- Centre of a two-blade helicopter rotor. It turns the blades and hangs the aircraft from them.
- Measured from the point where the mast's axis crosses the blades' axis.
- Mast: Ø15 with a Ø9 bore; its top is 17 below that point. Its wall has two M4 threads 29 below the point, one facing each blade.
- A Ø10 spindle runs through along the blades' axis and takes their outward pull by itself. It floats in two rubber bushes, Ø16.5 outside and 8 long, one toward each blade.
- The turning blade grips begin 28 out on each side; a 2 mm shim goes in front of each.
- Torque 22 Nm peak at 1,550 rpm; lift 490 N at 3 g.
- Four leads, up to 2 mm thick, leave the mast's bore and must reach the blades.
- Outdoors, dry; two a year.

The spindle keeps the blades' pull out of this part, so aluminium is enough. It is milled from 7075 and anodised.

A 28 mm barrel runs across, 52 mm long, which leaves exactly the shims' 2 mm to each grip. Its ends are bored 16 mm wide and 8 mm deep, so the bushes are pressed in with 0.5 mm of squeeze. Between them the bore is 11 mm, so the spindle can move 0.5 mm in the rubber before it meets metal.

The foot reaches 35 mm down and takes 18 mm of the mast. Two M4 screws through its flats carry the torque, each with 22 / 0.015 = 1,470 N at peak. That is 167 MPa on the thread's stress area.

Above the mast a 10 mm bore meets a 7 mm cross hole, through which the leads come out on both sides. A 6 mm thick hoop with two windows stands on top.

CAD program (build123d, mm):

```python
"""Hub."""

import math
from build123d import *

LEAD_IN = 0.4
B_SHAFT = (10, 19, 5)
MAST_D, MAST_BORE, MAST_Z = 15, 9, (177, 518)
MAST_FIT = MAST_D + 0.03
HUB_SCREW_Z = 506
MAST_FLAT = 11.5
MAST_SCREW_FIT = 4.2
HUB_Z = 535
HUB_HALF, BARREL_D, HUB_FOOT, HOOP_TOP, HOOP_W, HOOP_T = 26, 28, 500, 585, 32, 6
DAMPER_D, DAMPER_L = 16, 8
X, Y, Z = Vector(1, 0, 0), Vector(0, 1, 0), Vector(0, 0, 1)
SIDES = (1, -1)  # the two ways from the middle
CUT = Mode.SUBTRACT


def stand(at, way=(0, 0, 1), x=None):
    """The place at a point, with its z along way."""
    return Plane(origin=at, x_dir=x, z_dir=way).location


def rod(d, at, way, length, mode=Mode.ADD):
    with Locations(stand(at, way)):
        Cylinder(d / 2, length, align=(Align.CENTER, Align.CENTER, Align.MIN), mode=mode)


def bore(d, at, way, depth):
    rod(d, at, way, depth, CUT)


def seat(d, at, way, depth):
    """A bore with a lead-in."""
    bore(d, at, way, depth)
    with Locations(stand(at, way)):
        Cone(d / 2 + LEAD_IN, d / 2, LEAD_IN, align=(Align.CENTER, Align.CENTER, Align.MIN), mode=CUT)


def outline(points, radius=0, plane=Plane.XY, hollow=None):
    """A polygon with round corners; hollow is the radius of those that point inward."""
    area = sum(a[0] * b[1] - a[1] * b[0] for a, b in zip(points, [*points[1:], points[0]]))
    points = points if area > 0 else points[::-1]
    inward = [p for a, p, b in zip([points[-1], *points], points, [*points[1:], points[0]]) if (p[0] - a[0]) * (b[1] - p[1]) < (p[1] - a[1]) * (b[0] - p[0])]
    with BuildSketch(plane) as sketch:
        Polygon(*points, align=None)
        for corners, r in ((inward, radius if hollow is None else hollow), ([p for p in points if p not in inward], radius)):
            if corners and r:
                fillet([v for v in sketch.vertices() if any(math.dist((v.X, v.Y), p) < 1e-4 for p in corners)], r)
    return sketch.sketch


def pane(at, size, radius, plane=Plane.XY):
    with BuildSketch(plane) as sketch:
        with Locations(at):
            RectangleRounded(*size, radius)
    return sketch.sketch


def both_sides(points):
    return [*points, *((-x, y) for x, y in points[::-1])]


foot, top, hoop = HUB_FOOT - HUB_Z, BARREL_D / 2, HOOP_TOP - HUB_Z
with BuildPart() as hub:
    rod(BARREL_D, (-HUB_HALF, 0, 0), X, 2 * HUB_HALF)
    extrude(outline(both_sides([(MAST_FLAT, foot), (MAST_FLAT, foot + 11), (HOOP_W / 2, -4), (HOOP_W / 2, top - 6), (9, top + 2)]), 0, Plane.YZ, 8), MAST_FLAT, both=True)
    extrude(pane((0, hoop / 2), (HOOP_W, hoop), 8, Plane.YZ), HOOP_T / 2, both=True)
    for side in SIDES:
        extrude(pane((side * 8, hoop - 14), (9, 20), 4.4, Plane.YZ), HOOP_T, both=True, mode=CUT)
        seat(DAMPER_D, (side * HUB_HALF, 0, 0), -side * X, DAMPER_L)
        bore(MAST_SCREW_FIT, (side * MAST_FLAT, 0, HUB_SCREW_Z - HUB_Z), -side * X, MAST_FLAT)
    bore(B_SHAFT[0] + 1, (-HUB_HALF, 0, 0), X, 2 * HUB_HALF)
    seat(MAST_FIT, (0, 0, foot), Z, MAST_Z[1] - HUB_FOOT)
    bore(MAST_BORE + 1, (0, 0, foot), Z, 25)
    bore(7, (0, -HOOP_W, -12.5), Y, 2 * HOOP_W)  # for the four leads to the blades

result = hub.part
```
